Background: a small servo's compound gear has a large wheel that takes the drive in and this pinion, which passes it on. Needed: 100,000 a year.

Heights are from the face of the boss under the gear, in mm.

- Turns on a fixed pin, Ø1.17, in lithium grease. Holes this small can only be drilled.
- Drives a steel wheel of 34 teeth, module 0.3, 20°, profile shift −0.45, at 6.45 centres; its teeth lie from 0.2 to 2.4. The ratio is 3.78:1.
- Carries a brass wheel, 1.8 thick, with its underside at 2.7. The wheel is cut separately and must turn with the pinion.
- A bush face at 4.8 limits the gear's rise. Two neighbouring bushes at the same height overhang the brass wheel's teeth, which must not touch them.
- Torque at stall: 0.11 N·m, often repeated.

The ratio calls for 9 teeth, and a shift of +0.45 removes nearly all their undercut. At stall they carry 0.11 / 0.00135 = 81 N. Over 2.2 mm of face at module 0.3 that is 123 MPa, or about 500 MPa at the root with a form factor of 4. Brass would yield, so the pinion is 16MnCr5, case-hardened after cutting.

A hob needs a free run-out, so the teeth are hobbed from end to end. Above a shoulder the blank is first turned down from 3.48 to 3.1 mm. This toothed stub, 2.0 long, is pressed into the wheel and keys it, with no separate key.

The stub stands 0.2 proud of the wheel. The pinion's own end therefore takes the thrust, and the wheel's teeth stay clear of the bushes. Length is 4.6 in a space of 4.8. The drilled 1.2 bore leaves 0.03 for grease and a 0.5 wall under the tooth roots.

The part in build123d (millimetres):

```python
"""Second pinion. Its toothed end is at z = 0, which lies 0.1 above the boss's face when the end play is shared equally.
The heights in SECOND are from the servo's bottom face, 21.3 below the boss's face."""

import math
from collections import namedtuple
from build123d import *

def polar(start, radius, degrees):
    return start[0] + radius * math.cos(math.radians(degrees)), start[1] + radius * math.sin(math.radians(degrees))


Gear = namedtuple("Gear", "module teeth shift thinning")
PRESSURE_ANGLE, SHIFT, THINNING = 20, 0.45, 0.02
COATED_THINNING = 0.065  # a wheel whose mesh has an anodised gear: 0.06 of backlash is left after the coat
PINION_TIP_CUT, TOOTH_CHAMFER = 0.15, 0.1  # modules off a pinion's tips; at the ends of the teeth
MESHES = [(Gear(m, small, SHIFT, THINNING), Gear(m, large, -SHIFT, thinning))
          for m, small, large, thinning in ((0.3, 9, 32, COATED_THINNING), (0.3, 10, 35, COATED_THINNING), (0.3, 9, 34, THINNING), (0.4, 9, 38, THINNING))]
(MOTOR_PINION, FIRST_WHEEL), (FIRST_PINION, SECOND_WHEEL), (SECOND_PINION, THIRD_WHEEL), (THIRD_PINION, OUTPUT_WHEEL) = MESHES
CENTRES = [small.module * (small.teeth + large.teeth) / 2 for small, large in MESHES]
OUTPUT_AT = (11.2, 0)
THIRD_AT = polar(OUTPUT_AT, CENTRES[3], 162.5)
SECOND_AT = polar(THIRD_AT, CENTRES[2], 177.5)
Stage = namedtuple("Stage", "at bore pinion foot top wheel wheel_z face stub pilot wheel_below fit")
THIN_BORE = 1.2
SOFT_FIT = (0.02, 0.02)  # how tight a brass or aluminium wheel is on its stub: over the tips, across each tooth
SECOND = Stage(SECOND_AT, THIN_BORE, SECOND_PINION, 21.4, 26, SECOND_WHEEL, 24, 1.8, 3.1, 2.4, False, SOFT_FIT)  # the pinion stands proud, so the wheel clears the other two bushes


def turned(profile, at=(0, 0)):
    """The solid of a (radius, z) profile about an upright axis."""
    with BuildPart() as solid:
        with BuildSketch(Plane(origin=(*at, 0), x_dir=(1, 0, 0), z_dir=(0, -1, 0))):
            Polygon(*profile, align=None)
        revolve(axis=Axis((*at, 0), (0, 0, 1)))
    return solid.part


def tip_radius(gear):
    return gear.module * (gear.teeth / 2 + 1 + gear.shift - PINION_TIP_CUT * (gear.shift > 0))


def tooth_gaps(gear, thinner=0):
    """All gaps of an involute gear, with a tooth on +X."""
    m, z, x, thinning = gear
    angle = math.radians(PRESSURE_ANGLE)
    base, root, tip = m * z / 2 * math.cos(angle), m * (z / 2 - 1.25 + x), tip_radius(gear) + 0.01
    involute = lambda a: math.tan(a) - a
    tooth = (math.pi * m / 2 + 2 * x * m * math.tan(angle) - thinning - thinner) / (m * z) + involute(angle)
    half = lambda r: math.degrees(math.pi / z - tooth + involute(math.acos(min(base / r, 1))))
    start = max(base, root)
    with BuildSketch() as gap:
        with BuildLine():
            for side in (1, -1):
                flank = [polar((0, 0), r, side * half(r)) for r in (start, 0.6 * start + 0.4 * tip, tip)]
                ThreePointArc(*flank)
                Line(flank[-1], (tip + m, 0))
                if root < base:
                    Line(polar((0, 0), root, side * half(root)), flank[0])
            ThreePointArc(polar((0, 0), root, half(root)), (root, 0), polar((0, 0), root, -half(root)))
        make_face()
    with BuildSketch() as gaps:
        with PolarLocations(0, z, start_angle=180 / z):
            add(gap.sketch)
    return gaps.sketch


def pinion_blank(stage):
    """Outside of a pinion, from its toothed end at z = 0 to its stub end."""
    length, tip, stub, c = stage.top - stage.foot, tip_radius(stage.pinion), stage.stub / 2, TOOTH_CHAMFER
    shoulder = stage.top - stage.wheel_z - stage.face if stage.wheel_below else stage.wheel_z - stage.foot
    return [(tip - c, 0), (tip, c), (tip, shoulder), (stub, shoulder), (stub, length - c), (stub - c, length)]


def cut_gear(gear, blank, bore):
    with BuildPart() as part:
        add(turned([(bore / 2, blank[0][1]), *blank, (bore / 2, blank[-1][1])]))
        extrude(tooth_gaps(gear), blank[-1][1], mode=Mode.SUBTRACT)
    return part.part


stage = SECOND

result = cut_gear(stage.pinion, pinion_blank(stage), stage.bore)
```
